A toy kitten's right front leg is a hollow link in two halves. This half faces the body and carries the drive.

Datum: leg axis at the body's middle; x outward, y to the tail, z up.
- Shaft: hexagon, 6.0 mm across flats at x 20.3, tapering 0.6° a side to its end at x 30.2. One corner, toward the tail, is cut flat. A 1.9 mm hole runs up its axis.
- A sensor ends at x 22.7. The body's opening is 11.6 mm across; its round rim reaches x 27.2.
- Outer half: meets at x 32, with 1.9 mm screw holes at (y 0, z 9.5) and (y −7, z −41.5).
- Sole: 17 × 20 mm, centred at y −7. Its 1.5 mm flange lies 3.4 to 4.6 mm above the floor, at z −53.
- Swings 92° forward and 50° back, where it meets a flank of 42 mm radius centred at x −15.5.
- 0.4 N·m; 90 N outward.
- 100,000 a year.

Any slack at the shaft shows as a wobbling paw, so the joint is a taper. The hub's keyed hexagon narrows as the shaft does and is 0.05 mm tighter. A screw along the axis draws it home, and the key sets the leg's angle. The screw's head bears on a 1.5 mm web: at 90 N that is 90/(π × 4.4 × 1.5) = 4.3 MPa in shear.

The 11 mm hub starts at x 23.5, 0.8 mm clear of the sensor. The thigh is flat at x 28.2, so it runs 1 mm off the rim. The inside of the shank is hollowed to the flank's arc, which lets the leg tuck 50° back.

It is moulded in ABS with 2 mm walls and ribs along and across the shank. Two wells take screws from the hidden side into the outer half. A raised lip locates the seam, and half a groove in the paw traps the sole's flange.

The part in CadQuery (millimetres):

```python
"""Right front inner shell. It is drawn as a left one, with x outward, and mirrored at the end: in the result, outward is -x."""

import math
import cadquery as cq

AXIS_Z = 53  # height of all four leg axes, and of the torso's seam
WALL = 2.0
DRAFT, BOSS_DRAFT = 0.6, 1.0  # ribs, hub socket and sole groove; bosses and wells
RIB = 1.15  # at its crest
SKIN_DRAFT = 1.5  # sculpted faces, at the seam
LIP, LIP_HIGH = (1.02, 1.93), 0.8  # stepped shell joint: from and to, below the skin
SHELL_CLEAR = 2.6
SHELL_WELL = 4.9
WELL_BOSS_D = 7.4
FRONT_LEG = dict(
    seam=32, rim=16.5, paw_ahead=7,
    thigh=dict(poles=(-26, 15.5), full=(3.0, 2.1), rows=((-18, -1, 10.7, 8.5, 10.2), (-3, -0.3, 15, 11, 12.2), (9, -0.8, 11.4, 9, 8.5))),
    shank=dict(poles=(-47, -6), full=(2.0, 2.0), rows=((-34, 1, 10.5, 10.2, 10.4), (-26, -0.5, 10.8, 10, 10.8), (-18, -1.5, 10.3, 8.9, 10.3))),
    paw=dict(poles=(-52.5, -31.5), full=(2.1, 2.1), toes=(42, 88), rows=((-50, 6.6, 12.8, 13, 12.3), (-43, 7, 15.6, 16, 15), (-35.5, 5.8, 13, 13.2, 12.5))))
RANGE = (-92, 50)
FLANK_X, FLANK_R = -15.5, 42  # arc round the belly, which the inside of a front shank is hollowed to
TOE_GROOVE, TOE_SPREAD = 0.085, 9  # share of the paw's radius; degrees
THIGH_X = 28.2
HUB_D, HUB_X, SHAFT_END, HUB_TOP = 11, 23.5, 30.2, 32
HUB_GRIP = 0.05  # the axle screw draws the hub this tight on the shaft's tapered hexagon
THIGH_SCREW_Z, PAW_SCREW_Z, KNEE_Z = 9.5, -41.5, (-13, -29)  # screws and cross ribs
SOLE, SOLE_FLANGE, SOLE_LEVELS = (8.5, 10), 1.5, (0.9, 3.4, 4.6)
LEG_HEX = 6
SENSOR_Z = 20.3

X, Y = cq.Vector(1, 0, 0), cq.Vector(0, 1, 0)
SEAM = FRONT_LEG["seam"]
LEG_PLANE = cq.Plane(origin=(SEAM, 0, 0), xDir=(0, 0, 1), normal=(1, 0, 0))
SOLE_PLACE = cq.Vector(SEAM, -FRONT_LEG["paw_ahead"], -AXIS_Z)


def station(form, t, inset=0.0):
    """Place, centre, half width and inner depth at t (-1 to 1 between the poles), inset below the skin."""
    a, b = form["poles"]
    knots = [(2 * row[0] - a - b) / (b - a) for row in form["rows"]]
    weights = [math.prod((t - j) / (k - j) for j in knots if j != k) for k in knots]
    dome = math.sqrt(1 - t * t)
    sizes = [dome * (sum(w * row[i] / math.sqrt(1 - k * k) for w, row, k in zip(weights, form["rows"], knots)) - inset) for i in (2, 3)]
    return ((a + b) / 2 + t * ((b - a) / 2 - inset), sum(w * row[1] for w, row in zip(weights, form["rows"])), *sizes)


def stations(form, inset, count=25):
    return [station(form, -math.cos(0.03 + (math.pi - 0.06) * k / (count - 1)), inset) for k in range(count)]


def arch(form, row, steep, past):
    """Half a section, from seam to seam; it leans in from the seam by the draft."""
    place, centre, half, depth = row
    n, toes, high = form["full"][0], form.get("toes", ()), depth + past
    lean = min(math.tan(math.radians(SKIN_DRAFT)) * steep * high, 0.3 * half)
    steps, points = 36 if toes else 14, []
    for turn in (math.pi * i / steps for i in range(steps + 1)):
        r = (abs(math.cos(turn)) ** n + abs(math.sin(turn)) ** n) ** (-1 / n)
        if 0 < turn < 3:
            r *= 1 - TOE_GROOVE * math.sin(turn) ** 0.3 * sum(math.exp(-abs(math.degrees(turn) - toe) / TOE_SPREAD) for toe in toes)
        u, v = r * math.cos(turn), r * math.sin(turn)
        points.append(cq.Vector(place, centre + (half - lean * v) * u, past - high * v))
    ways = [cq.Vector(0, -lean, way * high) * (math.pi / steps) for way in (-1, 1)]
    return cq.Edge.makeSpline(points, tangents=ways, parameters=list(range(steps + 1)), scale=False)


def sculpt(form, inset=0.0, past=0.0):
    """The lofted solid on the inner side of the seam; a room reaches past the seam."""
    rows, sections = stations(form, inset), []
    for k, row in enumerate(rows):
        before, after = rows[max(k - 1, 0)], rows[min(k + 1, len(rows) - 1)]
        steep = min(math.hypot(1, (abs(after[2] - before[2]) + abs(after[1] - before[1])) / (after[0] - before[0])), 5)
        first = arch(form, row, steep, past)
        section = cq.Wire.assembleEdges([first, cq.Edge.makeLine(first.endPoint(), first.startPoint())])
        sections.append(section.moved(cq.Location(LEG_PLANE)))
    return cq.Solid.makeLoft(sections)


def seam_face(form, inset):
    """The form's outline on its seam."""
    rows = stations(form, inset)
    points = [(r[0], r[1] + r[2]) for r in rows[1:-1]] + [(rows[-1][0], rows[-1][1])] + [(r[0], r[1] - r[2]) for r in rows[-2:0:-1]] + [(rows[0][0], rows[0][1])]
    edge = cq.Edge.makeSpline([cq.Vector(*p) for p in points], periodic=True)
    return cq.Face.makeFromWires(cq.Wire.assembleEdges([edge])).moved(cq.Location(LEG_PLANE))


def leg_outline(inset):
    faces = [seam_face(FRONT_LEG[limb], inset) for limb in ("shank", "thigh", "paw")]
    return faces[0].fuse(*faces[1:]).clean()


def seam_band(insets, high):
    """Lip: the band between two insets of the outline, raised outward."""
    band = leg_outline(insets[0]).cut(leg_outline(insets[1]))
    return [cq.Solid.extrudeLinear(face, X * high) for face in band.Faces()]


def cone(start, way, d, long, draft=0.0):
    """A round boss or hole from start along way; it widens by draft."""
    start = cq.Vector(start)
    if not draft:
        return cq.Solid.makeCylinder(d / 2, long, start, way)
    return cq.Solid.makeCone(d / 2, d / 2 + long * math.tan(math.radians(draft)), long, start, way)


def rib(start, end, high):
    """A rib with its crest from start to end; it thickens inward, toward the wall that it stands on."""
    start, end = cq.Vector(start), cq.Vector(end)
    foot = RIB / 2 + high * math.tan(math.radians(DRAFT))
    return (
        cq.Workplane(cq.Plane(origin=start, xDir=-X, normal=end - start))
        .polyline([(0, -RIB / 2), (high, -foot), (high, foot), (0, RIB / 2)])
        .close()
        .extrude((end - start).Length)
    )


def leg_body(inset=0.0, past=0.0):
    """Inner half of a left leg: thigh, shank and paw."""
    flank = cone((FLANK_X, -20, 0), Y, 2 * (FLANK_R + inset), 90)
    return (
        cq.Workplane(obj=sculpt(FRONT_LEG["shank"], inset, past))
        .union(sculpt(FRONT_LEG["thigh"], inset, past))
        # so that it tucks 50 degrees back, under the belly
        .cut(flank.rotate(cq.Vector(0, 0, 0), X, -RANGE[1]))
        .union(sculpt(FRONT_LEG["paw"], inset, past))
        # flat against the rim, and sloping away beyond it
        .cut(cone((THIGH_X + inset, 0, 0), -X, 2 * (FRONT_LEG["rim"] + 1.5 + inset * 0.4), 8.5 + inset, 45))
    )


def leg_screws():
    """Where the heads of a leg's two screws bear"""
    return [cq.Vector(THIGH_X + 2, 0, THIGH_SCREW_Z), cq.Vector(SEAM - 2, -FRONT_LEG["paw_ahead"], PAW_SCREW_Z)]


def oval(grow, low, high):
    return cq.Workplane("XY").workplane(offset=low).ellipse(SOLE[0] + grow, SOLE[1] + grow).extrude(high - low)


def drafted_layer(low, high, reach=20):
    """A level layer that gets thinner to either side of the seam."""
    lean = reach * math.tan(math.radians(DRAFT))
    return (
        cq.Workplane("XZ")
        .polyline([(0, low), (reach, low + lean), (reach, high - lean), (0, high), (-reach, high - lean), (-reach, low + lean)])
        .close()
        .extrude(50, both=True)
    )


def sole_seat():
    """The window and groove that trap the sole"""
    groove = oval(SOLE_FLANGE + 0.1, 0, 7).intersect(drafted_layer(SOLE_LEVELS[1] - 0.11, SOLE_LEVELS[2] + 0.11))
    return [oval(0.1, -1, 7).translate(SOLE_PLACE), groove.translate(SOLE_PLACE)]


def leg_room(bosses):
    """The hollow of a leg shell, with a rib down the shank and two across it"""
    crest = SEAM - 1.5
    knee = -FRONT_LEG["shank"]["rows"][1][1]
    room = leg_body(WALL, 0.5).intersect(drafted_layer(SOLE_LEVELS[2] + 1.3, 90).translate(SOLE_PLACE))
    for boss in bosses:
        room = room.cut(boss)
    ribs = rib((crest, knee, KNEE_Z[0]), (crest, knee, KNEE_Z[1]), 14)
    for z in KNEE_Z:
        ribs = ribs.union(rib((crest, knee - 25, z), (crest, knee + 25, z), 14))
    return room.cut(ribs)


def hex_outline(flats):
    """A hexagon with its corners along x; the key cuts off the one on +x."""
    corner, key = flats / math.sqrt(3), flats * (1 - math.sqrt(3) / 2)
    turns = [math.radians(60 * i) for i in range(1, 6)]
    return [(flats / 2, -key), (flats / 2, key)] + [(corner * math.cos(a), corner * math.sin(a)) for a in turns]


def hub_socket():
    """Keyed hexagon, 5.88 across flats at its mouth and 5.74 at its floor, that tapers as the shaft does, with a lead-in"""
    mouth, floor = (LEG_HEX - 2 * (x - SENSOR_Z) * math.tan(math.radians(DRAFT)) - HUB_GRIP for x in (HUB_X, SHAFT_END))
    return (
        cq.Workplane("YZ", origin=(HUB_X, 0, 0))
        .polyline(hex_outline(mouth))
        .close()
        .workplane(offset=SHAFT_END - HUB_X)
        .polyline(hex_outline(floor))
        .close()
        .loft(ruled=True)
        .union(cone((HUB_X + 0.8, 0, 0), -X, LEG_HEX - 0.2, 0.8, 45))
    )


def inner_leg_shell():
    screws = leg_screws()
    bosses = [cone((SEAM, at.y, at.z), -X, WELL_BOSS_D, 18, BOSS_DRAFT) for at in screws]
    bosses.append(cone((HUB_TOP - 0.3, 0, 0), -X, HUB_D - 1, 3))
    shell = leg_body().cut(leg_room(bosses))
    for band in seam_band(LIP, LIP_HIGH):
        shell = shell.union(band)

    # the lip stops short of the sole
    shell = shell.cut(cq.Workplane("XY").box(3, 40, SOLE_LEVELS[2] + 1.5, centered=(False, True, False)).translate(SOLE_PLACE))

    shell = shell.union(cone((THIGH_X + 0.5, 0, 0), -X, HUB_D, THIGH_X + 0.1 - HUB_X, -BOSS_DRAFT))
    shell = shell.union(cone((HUB_X + 0.4, 0, 0), -X, HUB_D - 0.2, 0.4, -45))

    wells = [cone(at, -X, SHELL_WELL, 18, BOSS_DRAFT) for at in screws]
    holes = [cone((at.x - 1, at.y, at.z), X, SHELL_CLEAR, 6) for at in [*screws, cq.Vector(SHAFT_END, 0, 0)]]
    for tool in [hub_socket(), *wells, *sole_seat(), *holes]:
        shell = shell.cut(tool)
    return shell


part = inner_leg_shell()

result = part.mirror("YZ")
```
